Two sides are needed for a frame that guides a lifting slide and slews between two fixed plates.

Take the slew axis as x = 0, y = 0 and the foot plate's upper face as z = 0. The top plate's underside is at z = 613. Both end plates reach y = ±135 and there run from x = −43 to +20. The slide travels between the sides and is 242 mm wide. The fixed plates stand at y = ±145, and the frame must turn 90° each way between them.

Chromed bars in the frame take the slide's main load. The sides keep the end plates apart and square when a 600 kg pane hangs 45 mm off centre, which racks the frame with about 0.4 kN. Yearly need: 300. Used outdoors.

There are only 24 mm between the slide and the fixed plates on each side, and the frame must turn there. A flat bar shape fits best: 613 × 50 × 12 mm, laser cut from S355 and welded between the end plates.

It stands at y = 123 to 135, so the slide has 2 mm of room. It runs from x = −43 to +7. Its outer rear corner then turns on a radius of √(135² + 43²) = 141.7 mm, 3.3 mm inside the fixed plates.

Racking bends the two sides across their thickness. With fixed ends each sees 200 N × 306 mm = 61 N m, and 61,000 / (50 × 12² / 6) = 51 MPa, even if the bars give no help. There are no holes.

CAD program (build123d, mm):

```python
"""Frame upright, drawn flat: the slew axis is at x = 248, the foot plate's upper face at y = -138; y runs up and z through the thickness."""

import math
from build123d import *

CROSS_Z = (-182, 502)
CROSS_T = 20
THRUST_T = 4
SLEW_SHIM_T = 3
FRAME_Z = (CROSS_Z[0] + CROSS_T + THRUST_T, CROSS_Z[1] - THRUST_T - SLEW_SHIM_T - CROSS_T)
UPRIGHT_T = 12
CUT = Mode.SUBTRACT


def outline(*corners):
    """A face through corners (x, y) or (x, y, radius)."""
    points, runs = [Vector(c[0], c[1]) for c in corners], []
    for k, (p, corner) in enumerate(zip(points, corners)):
        back, on = (points[k - 1] - p).normalized(), (points[(k + 1) % len(points)] - p).normalized()
        radius, half = corner[2] if len(corner) > 2 else 0, math.radians(back.get_angle(on)) / 2
        reach = radius / math.tan(half)
        runs.append((p + back * reach, p + (back + on).normalized() * (radius / math.sin(half) - radius), p + on * reach) if radius else (p,))
    edges = [Edge.make_three_point_arc(*run) for run in runs if len(run) == 3]
    edges += [Edge.make_line(a[-1], b[0]) for a, b in zip(runs, runs[1:] + runs[:1]) if (a[-1] - b[0]).length > 1e-6]
    face = Face(Wire.combine(edges)[0])
    return face if face.normal_at().Z > 0 else -face


def oblong(x0, x1, y0, y1, radius=0):
    return outline((x0, y0, radius), (x1, y0, radius), (x1, y1, radius), (x0, y1, radius))


def pierce(diameter, *centres):
    """Round holes in the open sketch."""
    with Locations(*centres):
        Circle(diameter / 2, mode=CUT)


def plate(face, thickness, *holes):
    """A flat plate on z = 0; holes are (diameter, centres)."""
    with BuildPart() as part:
        with BuildSketch():
            add(face)
            for diameter, centres in holes:
                pierce(diameter, *centres)
        extrude(amount=thickness)
    return part.part


UPRIGHT_X = (205, 255)

result = plate(oblong(*UPRIGHT_X, FRAME_Z[0] + CROSS_T, FRAME_Z[1]), UPRIGHT_T)
```
